For the gripper of a hand-worked robot arm we need 20,000 a year of the lower of two plates that join a syringe plunger to two finger links. From the middle between the link pins, the plunger's thumb disc stands square to the plates, 8.5 mm behind; it is 14 mm across and 1.2 mm thick. One of its shaft's 0.8 mm ribs lies between the plates, the other stands upright through both. The link pins are M3 screws, 4.7 mm to each side, which come from below and must hold in both plates without nuts. On each is a spacer 6 mm across under this plate, and the link's middle is 5.5 mm below the plate's lower face. A 2.2 mm tapping screw with a 4.2 mm head also comes from below and holds in the upper plate. The plunger pulls with 11 N and pushes with up to 17 N, and the links stand up to 41 degrees off its line.

Catching the disc and holding two pins in one flat plate suits laser-cut 3 mm plywood. A slot of 1.5 x 14.3 mm takes the disc, and a 1.1 mm slit behind it takes the upright rib.

The pins have no nuts, so their holes are 2.5 mm and the M3 screws form their own thread. The push is the greater load: each link then bears on its pin with 8.5 / cos 41° = 11.3 N, well below the plates. Levered over the two plates, 3.8 mm between middles, that presses on this one with 11.3 x 10.8 / 3.8 = 32 N, or about 3.6 MPa on 3 x 3 mm of wood.

The tapping screw passes through a 2.4 mm hole, 4.3 mm behind the pins' line. There its head clears the spacers by over 1 mm, and the hole still leaves 2 mm of wood before the disc's slot.

The outline is 20 x 20 mm, with 2.85 mm of wood beside the disc.

CAD program (FreeCAD, mm):

```python
"""Crosshead bottom."""

import FreeCAD as App
import Part
from FreeCAD import Vector

PLY = 3
PLAY = 0.3
FORMED_HOLE = 2.5  # an M3 screw forms its thread in it
SMALL_HOLE = 2.4
DISC_T = 1.2
RIB_T = 0.8
RAM_DISC = 14
BLOCK_W, BLOCK_R = 20, 2.5
DISC_SLOT_L, DISC_SLOT_W, RIB_SLIT = RAM_DISC + PLAY, DISC_T + PLAY, RIB_T + PLAY
CROSS_FRONT, CROSS_REAR, CROSS_SCREW, CROSS_DISC, CROSS_PINS = 5, 15, 4.3, 8.5, 9.4


def disc_slot(at, rear):
    """T-slot for a plunger's thumb disc and the rib behind it."""
    disc = Part.makeBox(DISC_SLOT_W, DISC_SLOT_L, PLY,
                        Vector(-at - DISC_SLOT_W / 2, -DISC_SLOT_L / 2, 0))
    rib = Part.makeBox(rear - at, RIB_SLIT, PLY, Vector(-rear, -RIB_SLIT / 2, 0))
    return disc.fuse(rib).removeSplitter()


screw_hole = SMALL_HOLE

plate = Part.makeBox(CROSS_FRONT + CROSS_REAR, BLOCK_W, PLY,
                     Vector(-CROSS_REAR, -BLOCK_W / 2, 0))
corners = [e for e in plate.Edges if abs(e.CenterOfMass.z - PLY / 2) < 1e-6]
plate = plate.makeFillet(BLOCK_R, corners)

plate = plate.cut(disc_slot(CROSS_DISC, CROSS_REAR))
for y in (-CROSS_PINS / 2, CROSS_PINS / 2):
    plate = plate.cut(Part.makeCylinder(FORMED_HOLE / 2, PLY, Vector(0, y, 0)))
plate = plate.cut(Part.makeCylinder(screw_hole / 2, PLY, Vector(-CROSS_SCREW, 0, 0)))

result = plate
Part.show(result)
```
